Job: hold three nylon tufts that sweep dust from walls and corners under the robot, at 180 rpm.

Heights are from the floor, on the drive's axis. The shaft ends in a 4.8 mm square from 13 down to 7.6 mm; above that it is round, 7 mm. Its end is bored for a 2.2 mm tapping screw with a 4.2 mm head. The belly above is at 9.8 mm on the side toward the robot's middle and rises toward its rim, to 12.4 mm at 14 mm from the axis; it has a 14 mm hole round the shaft. Each tuft is a flat bundle, 2.9 × 1.4 mm at its root. The bristles must slope down to the floor and reach 72 mm from the axis.

Torque is 0.03 N m, with peaks of 0.12 when something jams. The brush strikes chair legs and cables all day and is replaced by the user. We need 300,000 a year with the robots.

Because it hits furniture constantly, the holder should bend and not break: TPU, moulded in one piece.

The hub is 28 mm across and ends at 9.4 mm, 0.4 under the belly where that is lowest. A neck 11 mm across goes up into the belly's hole and gives the 4.9 mm square socket its full depth on the shaft. Below the socket 1.6 mm of floor remains for the screw to clamp, and the screw's head sits in a 4.8 mm recess.

Three arms, 120° apart, slope down at 12° to a radius of about 35 mm. They back the tufts over the first part of their length and leave the rest free to bend. Each arm has a groove 3 mm wide, open at the top, into which the tuft is laid and glued. The arms' tips stay about 0.6 mm off the floor. The mould's parting line steps from tips to hub. Only the grooves' inner ends, which lean with the arms, are undercut, by 0.4 mm (1.8 mm deep × sin 12°); TPU springs off that, so no slides are needed.

CAD program (CadQuery, mm):

```python
"""Side brush."""

import math
import cadquery as cq

DRAFT = 0.6
SMALL = (2.2, 1.7, 2.5, 4.6)
BRUSH_ANGLES = (83, 203, 323)
BRUSH_SLOPE = 12


def turned(*points):
    """Revolves a profile of (r, z) about an upright axis."""
    return cq.Workplane("XZ").polyline(points).close().revolve(360, (0, 0, 0), (0, 1, 0))


def tuft_place(body, angle):
    return (
        body.rotate((0, 0, 0), (0, 1, 0), BRUSH_SLOPE)
        .translate((13, 0, 7.4))
        .rotate((0, 0, 0), (0, 0, 1), angle)
    )


arm = (
    cq.Workplane(cq.Plane(origin=(0, 0, 1), xDir=(1, 0, 0), normal=(0, 0, -1)))
    .polyline([(-2, -3.6), (23, -2.7), (23, 2.7), (-2, 3.6)])
    .close()
    .extrude(3.2, taper=14)
)
arm = arm.cut(cq.Workplane("XY", origin=(17, 0, -0.8)).rect(14, 3).extrude(2.8))

part = turned((0, 4), (8, 4), (14, 6.6), (14, 9.4), (5.6, 9.4), (5.5, 13), (0, 13))
for a in BRUSH_ANGLES:
    part = part.union(tuft_place(arm, a))

inset = (9.5 - 7.4) * math.tan(math.radians(DRAFT))
part = part.cut(
    turned((22 / 2, 9.5), (11.4 / 2, 9.5), (11.4 / 2 + inset, 7.4), (22 / 2 - inset, 7.4))
)
part = part.cut(cq.Workplane("XY", origin=(0, 0, 7.6)).rect(4.9, 4.9).extrude(6.4))
part = part.cut(cq.Workplane("XY", origin=(0, 0, 3)).circle(4.8 / 2).extrude(3))
part = part.cut(cq.Workplane("XY", origin=(0, 0, 5)).circle(SMALL[2] / 2).extrude(3))

result = part
```
